- Keeps a drone's fuel tank from sliding along its tray. One is needed at each end.
- Datum: the tray's top face, under the tank's middle; y toward the end in question.
- Tank: HDPE, 284 mm long, so its end is at y = 142. Its underside is 6 mm above the tray, and its lower edge is rounded to R46. Straps hold it down.
- Tray: varnished plywood, 6 mm thick, left bare and sanded where the block is glued; flat until y = 140, where a cut-out begins.
- Load: 1,015 N along the tray, from a full 9 kg tank at 11.5 g if a foot catches on landing.
- Petrol may drip on it; −10 to 40 °C.
- 160 a year.

HDPE creeps and dents under a hard edge, so the stop should meet the tank's round corner over a broad area. Its face is a hollow of the tank's own R46 about y = 98, z = 52, which is 2 mm further out than the centre of the tank's corner and leaves 2 mm along the tray at every height. A concentric hollow of R48 misses the aim: along the tray its gap is 2.3 mm at the top and nearly 8 mm at the toe, so a sliding tank strikes the top edge alone. Straight down, the tank clears the toe by less than 1 mm and may sink onto it in a hard landing, so the toe's edge is rounded to R2.

The 2 mm gap is for growth. A 284 mm tank lengthens by about 2 mm over 50 K, half of that at each end, and petrol swells it a little more.

The block is 24 mm wide and runs from y = 112 to the tray's cut-out at 140. It rises from about 8 mm at the toe to 28 mm. The glued foot is 24 × 28 = 672 mm², less 39 mm² for two insert holes, so 1,015 N shears it at 1.6 MPa.

Glue alone does not hold the block, because the tank also tips it. At worst a tank that is a little out of shape still meets the top edge first. There, 28 mm up, it pushes outward with 1,015 N and down with 621 N, 11.2 mm outward of the foot's middle. Together they make 35 N m, which on glue alone pulls the toe up at about 10 MPa; plywood's veneers part at 2 to 3 MPa. So two M4 × 12 screws with 12 mm washers come up through the tray at x = ±7, y = 118, into threaded inserts 6 mm long, set hot in the foot. Each takes about 610 N.

The tray's designer is asked for two 4.5 mm holes at these places at each end. At the aft end the screws go in before the fuel bracket is glued under the tray, as it hangs round their heads.

PA12 stands petrol, and powder printing gives the hollow face directly.

CAD program (FreeCAD, mm):

```python
"""Tank chock. Stops the tank fore and aft. Its origin lies on the tray, under the tank's middle."""

import FreeCAD as App
import Part
from FreeCAD import Vector

TANK = (200, 284, 218)
TANK_R = 46
TANK_TRAY = (103, 254, 140)
CHOCK = (24, 112, 2)
TANK_PAD_T = 6
INSERT_AT, INSERT_HOLE = (7, 118), (5, 7)  # x, y of the M4 inserts in the foot; diameter and depth of their holes
TOE_R = 2

width, start, play = CHOCK
part = Part.makeBox(width, TANK_TRAY[2] - start, 28, Vector(-width / 2, start, 0))
hollow = Part.makeCylinder(
    TANK_R,  # the tank's own radius, so that it meets the whole hollow
    width + 2,
    Vector(-width / 2 - 1, TANK[1] / 2 - TANK_R + play, TANK_PAD_T + TANK_R),
    Vector(1, 0, 0),
)
part = part.cut(hollow)

front_edges = [e for e in part.Edges if abs(e.CenterOfMass.y - start) < 1e-3]
toe = max(front_edges, key=lambda e: e.CenterOfMass.z)
part = part.makeFillet(TOE_R, [toe])

for side in (1, -1):
    part = part.cut(Part.makeCylinder(INSERT_HOLE[0] / 2, INSERT_HOLE[1], Vector(side * INSERT_AT[0], INSERT_AT[1], 0)))

result = part
Part.show(result)
```
